- Seals a terminal box to the round shell of a fanless motor against dust and splashes (IP54).
- Datum: middle of the box on the shell.
- Below: smooth shell, 100 mm in diameter.
- Above: the box's lip, concentric with the shell and 64 mm square seen from outside.
- A metal seat inside the lip, 53 mm square, rests on the shell and fixes the gap for the gasket at 1.55 mm.
- The shell runs hot for thousands of hours, and the joint is seldom opened.
- 4,000 a year.

The surface is curved in one direction only, so a flat frame bends onto it and no mould is needed. A steel-rule die cuts it from silicone sheet, which stays elastic on a hot shell.

Sheet 2 mm thick in a 1.55 mm gap is squeezed by 22 %, enough to follow a painted surface. The metal seat prevents more.

Laid flat, the frame is 67 mm round the shell and 63 mm along it. The extra width is taken up by the curve: seen from outside it spans about 63 mm and stays under the lip. The band is 4 mm wide, and its 59 x 55 mm opening clears the metal seat by about 1 mm or more on each side, so the rubber can't be trapped under it. The outer corners are rounded to 6 mm and the inner ones to 2 mm, which keeps the band even round each corner.

The model, in FreeCAD:

```python
"""Saddle gasket."""

import FreeCAD as App
import Part
from FreeCAD import Vector
from math import degrees

MOTOR_D = 100
GASKET_T = 2


def square(pitch):
    return [(sx * pitch / 2, sy * pitch / 2) for sx, sy in ((1, 1), (-1, 1), (-1, -1), (1, -1))]


def curved_strip(width, height, thickness, corner):
    """A strip of that developed width laid round the shell; its middle touches the shell at the origin."""
    angle = degrees(width / (MOTOR_D / 2 + thickness / 2))
    motor = (Vector(0, 0, -MOTOR_D / 2), Vector(0, 1, 0))
    edge = Part.Face(Part.makePolygon([
        Vector(0, -height / 2, 0),
        Vector(0, height / 2, 0),
        Vector(0, height / 2, thickness),
        Vector(0, -height / 2, thickness),
        Vector(0, -height / 2, 0),
    ]))
    strip = edge.rotated(*motor, -angle / 2).revolve(*motor, angle)

    depth = 2 * thickness + 1
    waste = Part.makeBox(2 * corner, 2 * corner, 2 * depth, Vector(0, 0, -depth))
    waste = waste.cut(Part.makeCylinder(corner, 2 * depth, Vector(0, 0, -depth)))
    for turn, (x, y) in zip((0, 90, 180, 270), square(2)):
        spot = waste.rotated(Vector(0, 0, 0), Vector(0, 0, 1), turn)
        spot = spot.translated(Vector(0, y * (height / 2 - corner), 0))
        strip = strip.cut(spot.rotated(*motor, x * angle * (0.5 - corner / width)))
    return strip


SADDLE_GASKET_W, SADDLE_GASKET_L, SADDLE_GASKET_CORNER, SADDLE_BAND = 67, 63, 6, 4
SADDLE_OPENING = (SADDLE_GASKET_W - 2 * SADDLE_BAND, SADDLE_GASKET_L - 2 * SADDLE_BAND, SADDLE_GASKET_CORNER - SADDLE_BAND)

strip = curved_strip(SADDLE_GASKET_W, SADDLE_GASKET_L, GASKET_T, SADDLE_GASKET_CORNER)
opening = curved_strip(*SADDLE_OPENING[:2], GASKET_T, SADDLE_OPENING[2])
gasket = strip.cut(opening)

result = gasket
Part.show(result)
```
